- Closes the underside of a rotary stage against dust, and leaves its light path open.
- Datum: the stage's underside, which lies flat on an optical bench. Nothing may stand below it.
- The base has a recess of 80.5 mm diameter, 2.2 mm deep. A 61 mm opening to the bearing lies in its middle.
- Four M2 tapped holes in the recess's floor, on a 71 mm circle at 45°.
- A hollow spindle turns above, its end 2.6 mm from the datum. That end is 47 mm outside and 30 mm inside, and the light path is 30 mm.
- No load beyond handling; must come off for service.
- Dry room with some dust; 300 a year.

A flat ring of 5052 aluminium sheet is enough here: cut by laser, countersunk and anodised.

It is 1.9 mm thick in a recess of 2.2 mm, so it stays 0.3 mm above the bench and can't make the stage rock. That thickness also takes the whole head of a countersunk M2 screw, about 1.2 mm deep.

The outside is 80 mm, which leaves 0.25 mm all round for fitting.

The hole is 31 mm, just larger than the light path, so a cover that sits slightly off centre still doesn't clip the beam. The sheet reaches 8 mm under the spindle's end with 0.4 mm between them. Dust has to pass that long, narrow gap, and no seal rubs on the spindle.

The part in CadQuery (millimetres):

```python
"""Bottom cover, from the middle of its lower face, which sits 0.3 mm above the stage's underside."""

import cadquery as cq

CLEAR = {2: 2.4, 2.5: 2.9, 3: 3.4, 4: 4.5}  # clearance holes
SUNK_HEAD = {2: (4.48, 1.3), 3: (6.72, 2)}  # ISO 10642: diameter, key

BOTTOM_OD, BOTTOM_ID, BOTTOM_T = 80, 31, 1.9

cover = (
    cq.Workplane("XY")
    .circle(BOTTOM_OD / 2)
    .circle(BOTTOM_ID / 2)
    .extrude(BOTTOM_T)
    .faces("<Z")
    .workplane(origin=(0, 0, 0))
    .polarArray(35.5, 45, 360, 4)
    .cskHole(CLEAR[2], SUNK_HEAD[2][0], 90)
)

result = cover
```
